This body carries the tool end of a robot arm on its last joint, 500 a year, IP54, with 137 N m torque peaks. Forward of the reducer's output face (Ø72, 12 M4 threads on Ø57, Ø4 hole at 345° for a dowel pressed into this body), a hollow shaft, Ø22 with a Ø40 flange, is fixed from the front by four M3 and a Ø3 dowel on Ø32; behind it, the Ø116 housing ends at 4 mm, a loose ring at 3.5 mm, and a seal runs on Ø100 from 4 to 7 mm. A tool flange seats at 30 mm with a Ø83.96 pilot, six M4 (from 15°) and two Ø4 dowels (85°, 245°) on Ø93, and round its seat a light ring, Ø103 inside and Ø118 outside, lies on a Ø108 sealing cord; a Ø79 board stands on 20 mm posts at 75°, 135°, 255° and 315° on Ø71, and at 18 mm forward two M12×1 buttons (180°, 225°) and two M8×1 sockets (0°, 333°) point outward.

I turn this from 6061-T6 bar, mill and drill it, and anodise it black. A 6 mm web takes the reducer's screws; at 137 N m each of the twelve carries 137 / 0.0285 / 12 = 400 N. A recess 3 mm deep centres the web on the reducer.

In front of the web the body is a cup. Its Ø84 pocket takes the flange's pilot, and a ledge at the bottom, open to Ø65, carries the board's posts and leaves the M4 heads free. The wall is 16 mm thick because it must hold the flange's screws and dowels, the groove for the sealing cord, and 15 mm of thread for each button and socket. Flats sunk 1 mm, Ø20 and Ø16, give those fittings a level face to seal on.

At the back a thin collar, Ø100 with a 2 mm wall, reaches into the housing as the track for the seal lip. The back face stops 0.2 mm short of the loose ring and so keeps it in place.

The model, in CadQuery:

```python
"""Tool body. z points forward, toward the tool, and the reducer's output face lies at z = 70."""

import math
import cadquery as cq

GAP = 1  # between two links
O_CORD = 1.5
TRACK_H = 3.5
TRACK_WALL = 2
LEAD_IN = 0.5
PILOT = 3  # length of a centring recess
RING_PLAY = 0.5
PIN_D = 4
DIAMOND, SMALL_DIAMOND = (4, 6), (3, 3.5)  # diameter and depth of the press

# the small joint
R = 58
FRONT = 66
OUTPUT_D, OUTPUT_PCD, OUTPUT_COUNT, OUTPUT_M = 72, 57, 12, 4
SHAFT_COLLAR = 20 + 2
SHAFT_SCREW_R = SHAFT_COLLAR / 2 + 5
FLANGE_WEB = 6
SEAL_D = 100

TOOL_BACK = FRONT + GAP
TOOL_FLOOR = TOOL_BACK + PILOT + FLANGE_WEB
TOOL_LIGHT = 100
TOOL_ROOM_R = 42
TOOL_SCREW_R = 46.5
TOOL_SCREW_ANGLE = 15
FITTING_Z, FITTING_SPOT, BUTTON_SPOT, M8_SPOT = 88, 1, 20, 16  # depth and diameters of the flats round buttons and connectors
BUTTON_ANGLES = (180, 225)
BUTTON_M = 12
M8_ANGLES = (0, 333)
M8_M = 8
STUD = 6
TOOL_LEDGE, TOOL_LEDGE_R = TOOL_FLOOR + 5, 32.5  # carries the board's posts
TOOL_POST_R = 35.5
TOOL_POST_ANGLES = (75, 135, 255, 315)
TOOL_RING_PLAY = 0.2
TOOL_PIN_ANGLES = 85, 245  # two diamond pins let the flange go on one way only, and back the grip of its screws against the joint's torque
O_BORE = 108
O_GROOVE = (2, 1.15)
O_RING_R = (O_BORE + O_CORD) / 2
PITCH = {3: 0.5, 4: 0.7}
CLEAR = {4: 4.5}


def polar(r, angles):
    return [(r * math.cos(math.radians(a)), r * math.sin(math.radians(a))) for a in angles]


def evenly(count, start=0):
    return [start + 360 * k / count for k in range(count)]


def beside_pin(count):
    """An even ring that leaves the place at 0 degrees to a dowel."""
    return evenly(count, 180 / count)


def face_at(z):
    return cq.Workplane("XY", origin=(0, 0, z))


def tapped(work, places, m, depth):
    """A blind thread has three pitches of drilled hole under it."""
    return work.pushPoints(places).cboreHole(m - PITCH[m], m, depth, depth + 3 * PITCH[m])


def corners(profile):
    """A profile's points (r, z), with a third number turned into a chamfer of that size."""
    points = []
    for k, p in enumerate(profile):
        if len(p) == 2:
            points.append(p)
            continue
        for other in (profile[k - 1], profile[(k + 1) % len(profile)]):
            share = p[2] / math.dist(p[:2], other[:2])
            points.append((p[0] + (other[0] - p[0]) * share, p[1] + (other[1] - p[1]) * share))
    return points


def tool_body_profile():
    """Its back face shuts the loose ring in."""
    bore, track, tip, back = SHAFT_COLLAR / 2, SEAL_D / 2, FRONT - TRACK_H, TOOL_BACK - RING_PLAY + TOOL_RING_PLAY
    return [(bore, TOOL_BACK + PILOT, LEAD_IN), (OUTPUT_D / 2, TOOL_BACK + PILOT), (OUTPUT_D / 2, TOOL_BACK, LEAD_IN),
            (track - TRACK_WALL, TOOL_BACK), (track - TRACK_WALL, tip), (track, tip, 1), (track, back), (R, back, 0.3), (R, TOOL_LIGHT, 0.3),
            (TOOL_ROOM_R, TOOL_LIGHT, LEAD_IN), (TOOL_ROOM_R, TOOL_LEDGE), (TOOL_LEDGE_R, TOOL_LEDGE), (TOOL_LEDGE_R, TOOL_FLOOR), (bore, TOOL_FLOOR, LEAD_IN)]


body = cq.Workplane("XZ").polyline(corners(tool_body_profile())).close().revolve(360, (0, 0), (0, 1))

# O-ring groove
body = body.cut(
    face_at(TOOL_LIGHT)
    .circle(O_RING_R + O_GROOVE[0] / 2)
    .circle(O_RING_R - O_GROOVE[0] / 2)
    .extrude(-O_GROOVE[1])
)

# screws and dowel to the reducer's output, and threads and dowel for the hollow shaft
body = (
    body.copyWorkplane(face_at(TOOL_FLOOR))
    .pushPoints(polar(OUTPUT_PCD / 2, evenly(OUTPUT_COUNT)))
    .hole(CLEAR[OUTPUT_M])
    .pushPoints(polar(OUTPUT_PCD / 2, [-180 / OUTPUT_COUNT]))
    .hole(PIN_D)
    .pushPoints(polar(SHAFT_SCREW_R, beside_pin(4)))
    .hole(3)
    .pushPoints(polar(SHAFT_SCREW_R, [0]))
    .hole(*SMALL_DIAMOND)
)

# the board's posts
body = tapped(body.copyWorkplane(face_at(TOOL_LEDGE)), polar(TOOL_POST_R, TOOL_POST_ANGLES), 3, STUD + 1)

# the tool flange's screws and pins
body = tapped(body.copyWorkplane(face_at(TOOL_LIGHT)), polar(TOOL_SCREW_R, evenly(6, TOOL_SCREW_ANGLE)), 4, 8)
body = body.pushPoints(polar(TOOL_SCREW_R, TOOL_PIN_ANGLES)).hole(*DIAMOND)

# buttons and connectors in the rim
wall = R - FITTING_SPOT - TOOL_ROOM_R
for angles, m, spot in ((BUTTON_ANGLES, BUTTON_M, BUTTON_SPOT), (M8_ANGLES, M8_M, M8_SPOT)):
    rim = cq.Workplane("YZ", origin=(R - FITTING_SPOT, 0, FITTING_Z))
    fitting = rim.circle(spot / 2).extrude(2 * FITTING_SPOT).union(rim.circle(m / 2).extrude(-wall - 0.8))
    for angle in angles:
        body = body.cut(fitting.rotate((0, 0, 0), (0, 0, 1), angle))

result = body
```
